At small throttle openings this adjustable needle meters a model engine's fuel. It rides in the throttle slide. Distances run outward from the mouth of the fuel jet, with the slide at idle.
- Jet: 1.5 mm bore. The needle must shut it when turned in 1.5 turns from its delivered setting.
- Slide: 2.5 mm bore up to 16.5, M3 × 0.5 thread from there to 23, then a 3.9 mm bore to the open end at 30, with a wider mouth.
- A 2.2 × 1 mm O-ring is to seal it in the 3.9 mm bore.
- The slide draws it back 7 mm at full throttle, where it should leave the jet free.
- Set with a small screwdriver from the open end; must not creep under vibration.
- 20,000 a year.

The setting depends on a fine, straight taper, so the needle is turned in one piece from free-cutting steel 11SMnPb30, then blackened.

The tip tapers from 1.5 mm, which is the jet's own bore, to 0.8 mm over 5.75 mm. As delivered, the full diameter stands 0.75 mm off the jet, and 1.5 turns of 0.5 mm shut it. The gap is then about 0.21 mm², and one more turn out adds about 0.13 mm². The tip reaches 5 mm into the jet, so the slide's 7 mm of travel draws it clear by 2 mm.

A 2.4 mm shank is guided by the 2.5 mm bore. The thread engages over 4.5 mm.

The head is 3.8 mm across, with a groove 1.4 mm wide and 2.3 mm at its root. That leaves 0.8 mm for the 1 mm O-ring, whose squeeze seals the needle and brakes it. The slotted end lies 0.3 mm inside the slide, where nothing knocks it.

CAD program (OpenSCAD, mm):

```openscad
// Low-speed needle.

$fn = 96;
eps = 0.01;

PLAY = 0.05;
SLIDE_ENDS = [-3, 11, 30];
JET_D = 1.5;
GLAND_D = 3.9;
GLAND_ROOT = 2.3;
GLAND_W = 1.4;
SLOT_W = 0.7;
SLOT_H = 0.8;

// Outline of an adjusting screw's slotted head with its O-ring groove, from the top down.
function gland(top) =
    let (r = GLAND_D / 2 - PLAY, groove = top - 2)
    [
        [r - 0.2, top],
        [r, top - 0.2],
        [r, groove],
        [GLAND_ROOT / 2, groove],
        [GLAND_ROOT / 2, groove - GLAND_W],
        [r, groove - GLAND_W],
        [r, top - 4],
    ];

NEEDLE_PITCH = 0.5;
LOW_OPEN = 1.5;
LOW_TOP = SLIDE_ENDS[2] - 0.3;
LOW_THREAD = [18.5, 24.2];
LOW_NEEDLE = concat(gland(LOW_TOP), [
    [1.15, LOW_TOP - 4],
    [1.15, LOW_THREAD[1] + 0.3],
    [1.5, LOW_THREAD[1]],
    [1.5, LOW_THREAD[0] + 0.3],
    [1.2, LOW_THREAD[0]],
    [1.2, 3],
    [JET_D / 2, LOW_OPEN * NEEDLE_PITCH],
    [0.4, -5],
]);

module screw() {
    tip = LOW_NEEDLE[len(LOW_NEEDLE) - 1][1];
    rotate_extrude()
        polygon(concat([[0, LOW_TOP]], LOW_NEEDLE, [[0, tip]]));
}

module slot() {
    translate([-GLAND_D, -SLOT_W / 2, LOW_TOP - SLOT_H])
        cube([2 * GLAND_D, SLOT_W, SLOT_H + eps]);
}

difference() {
    screw();
    slot();
}
```
